- On a guillotine shear's table, leads the front edge of a hand-fed steel sheet on to the wall that carries the lower blade.
- Datum: sheet level, and that wall's front face. The wall's top is at sheet level.
- Ten bars carry the sheet until 35.4 mm before the wall. Between them the corner of a 0.8 mm sheet can hang about 6 mm low.
- The bars' tails run on beneath, up to the wall, with their tops 16.6 mm below sheet level.
- Raised pads stand 2,496 mm apart at the table's ends.
- A hold-down foot, 34.9 mm deep, covers the last 9.2 mm before the wall. It presses the sheet with 11.3 kN, its own weight included, and must find it flat.
- Sheets slide over it all day, with mill scale.
- 150 a year.

A hanging corner would butt against the wall, so it needs a ramp that starts below it. This one rises 8 mm over 22 mm, about 20°. It ends 12.9 mm before the wall, 3.7 mm ahead of the hold-down's foot, so the sheet is level where it is gripped.

The lip is S235 flat bar, 34.9 mm wide, welded to the wall. The ramp is milled before welding, 9 mm deep over 24.75 mm, because afterwards the cutter would run into the raised pads at its ends. The top is milled after welding, 1 mm deep, in one set-up with the wall's top, and this leaves the ramp its 8 mm over 22 mm. A top milled beforehand could be left with a step by weld distortion, and the sheet would catch. The sliding face stays unpainted.

Milling leaves 11.7 mm of thickness. That keeps 4.9 mm over the bars' tails for the seam underneath. The foot puts about 11.3 x 9.2 / 34.9 = 3.0 kN on the lip, only 1.2 N per millimetre of length.

At 2,495 mm it has 0.5 mm of play at each end pad.

The model, in CadQuery:

```python
"""Feed lip.

The origin is at the middle of its front edge, at sheet level; y runs toward the wall, whose face is at y = LIP_W."""

import cadquery as cq

SKIM = 1  # milled off the flat bar's top
SIDE_PLAY = 0.5  # at each end of the lip
PAD_X = 1248  # where the raised pads at its ends begin
LIP_W, LIP_T, RAMP_L, RAMP_H = 34.925, 12.7 - SKIM, 22, 8  # a lip before the wall lifts a drooping corner under the hold-down

result = (
    cq.Workplane("YZ")
    .polyline([(0, -LIP_T), (LIP_W, -LIP_T), (LIP_W, 0), (RAMP_L, 0), (0, -RAMP_H)])
    .close()
    .extrude(PAD_X - SIDE_PLAY, both=True)
)
```
